At each end of a 25 mm actuator pin, an underwater arm's side plate must be kept from sliding off outward. The pin ends flush with the plate's outer face, and the plate's 25 mm bore has a chamfer that opens it to 26 mm. The plate's rounded end and its back edge lie 21 mm from the bore's axis. The pin's end is tapped M10 on its axis for a cap screw with a 16 mm head. The actuator's thrust passes straight from pin to plate, so only stray side forces, 1 kN at most, reach the retaining part. It sits in the open sea; 24 are needed a year.

A flat ring under the screw's head does this. The pin ends flush with the plate, so one flat face covers both: the screw clamps the ring on the pin's end, and the overhanging rim keeps the plate in.

The bore is 11 mm, clearance for M10, and the 16 mm head covers it. The outside is 46 mm, which puts the rim almost 10 mm past the mouth of the plate's bore all round. At its end and back the plate is only 8 mm wide beyond that mouth, so the ring stands 2 mm over the edge there; 8 mm of overlap still holds the plate. At 1 kN a thickness of 4 mm is stiff enough, and it keeps the head close to the plate.

It is 316 stainless for the sea, turned from bar, parted off and faced. At 24 a year a blanking tool would not pay. All edges have a 0.5 mm chamfer, and both faces are alike, so either may go inward.

CAD program (OpenSCAD, mm):

```openscad
// Pin washer.

$fn = 180;

bore = 11;  // clearance for M10
outside = 46;
length = 4;
edge = 0.5;  // lead-in chamfers

// A turned ring about z, chamfered at all four corners.
module make_ring(bore, outside, length) {
    ri = bore / 2;
    ro = outside / 2;
    rotate_extrude()
        polygon([
            [ri + edge, 0],
            [ro - edge, 0],
            [ro, edge],
            [ro, length - edge],
            [ro - edge, length],
            [ri + edge, length],
            [ri, length - edge],
            [ri, edge]
        ]);
}

make_ring(bore, outside, length);
```
